- Eight of these anchor a removable locker box in a vehicle, four under its floor and four on its top; 800 a year.
- Datum: the box's sheet face where the block stands, and the plane of the guide rails' ends.
- The box is 1.5 mm aluminium sheet.
- A 3 mm tie plate joins each block to a guide rail. It must lie flat on both, so the block's outer face is level with the rail's end.
- The plate's M6 x 16 screw enters 37 mm from the box's face.
- That screw pulls up to 500 N in any direction.
- Room: 57 mm from the box's face, and 48 mm between runner and guide rail.
- The upper blocks also catch on a fixed angle if the half-drawn box tips, at about 400 N.
- Outdoors, with the box changed often.

The screw has to hold in the block after many box changes, so I want deep threads in solid metal. Flat bar of 6061, 50 x 15 mm, gives them and welds to the aluminium box.

The M6 thread is 15 mm deep, 2.5 times its diameter. Through the 3 mm plate the screw uses 13 mm of it. The drill goes to 18 mm and stays in solid bar, so the hole is blind.

The height is 50 mm. This leaves 13 mm beyond the screw's centre for the plate to bear on, and stays inside the 57 mm of room. A pull of 500 N at 37 mm gives 18.5 N m at the foot. Across the weaker 15 mm direction that is 16 MPa, even if only the last 30 mm of the bar takes it.

The sheet under the foot sets the foot's length. Half of the 18.5 N m bends it on each side. Under a separate block with a 30 mm foot that would be 820 MPa, and still 270 MPa if three times that width helped. 5052-H32 sheet yields at about 190 MPa, and at less beside a weld. So the two blocks that face each other across the box are the ends of one 50 x 15 mm bar, as long as the guide rail (732 mm), tapped at both ends and welded to the sheet along both sides. Four bars, 400 a year, make the eight blocks. The four weigh 5.7 kg, against 0.5 kg for eight separate blocks.

Each bar covers two of the tabs that locate a partition in the sheet, so any weld on them is ground flush first. On top of the box a cable lid, 48 mm wide and 14 mm high, crosses the bar's line 67 mm from one end. A notch in the foot there, 53 mm long and 20 mm high, lets the lid be tipped in under the bar. The two lower bars don't need the notch, but have it too, so that all four are alike. With 500 N the same way on both end screws, 18.5 N m bends the sheet on each side of the bar: 73 MPa on average over the 679 mm that still bear, and more near the ends. Sheet softened by welding yields at about 90 MPa, so the first box must stand that pull before more are welded.

The bar is symmetrical about the middle of its 15 mm, so one saw length, one notch and the same hole in both ends serve all four places.

CAD program (CadQuery, mm):

```python
"""Corner blocks: two of them, as the ends of one bar."""

import cadquery as cq

SHEET = 1.5
FLOOR_Z, ROW_PITCH = 593, 116
BOX_H = 5 * ROW_PITCH
GUIDE_ZS = (FLOOR_Z - 37, FLOOR_Z + BOX_H + SHEET + 37)
CORNER_TAP, CORNER_DRILL = 15, 18
GUIDE_HALF = 366
LID_AT, LID_NOTCH = -91.3, (53, 20)  # middle of the cable lid, from the bar's end; length and height of the notch over it
FAR = 1000

CORNER_BLOCK, CORNER_RISE = (2 * GUIDE_HALF, 15, 50), FLOOR_Z - GUIDE_ZS[0]  # a long foot, to spare the sheet

notch = (
    cq.Workplane("XY", origin=(LID_AT, 0, 0))
    .box(LID_NOTCH[0], FAR, LID_NOTCH[1], centered=(True, True, False))
)

corner = (
    cq.Workplane("XY", origin=(-GUIDE_HALF, 0, 0))
    .box(*CORNER_BLOCK, centered=(True, True, False))
    .cut(notch)
    .faces(">X").workplane(origin=(0, 0, CORNER_RISE))
    .cboreHole(5, 6, CORNER_TAP, CORNER_DRILL)  # M6
    .faces("<X").workplane(origin=(0, 0, CORNER_RISE))
    .cboreHole(5, 6, CORNER_TAP, CORNER_DRILL)  # M6, at the other end
)

result = corner
```
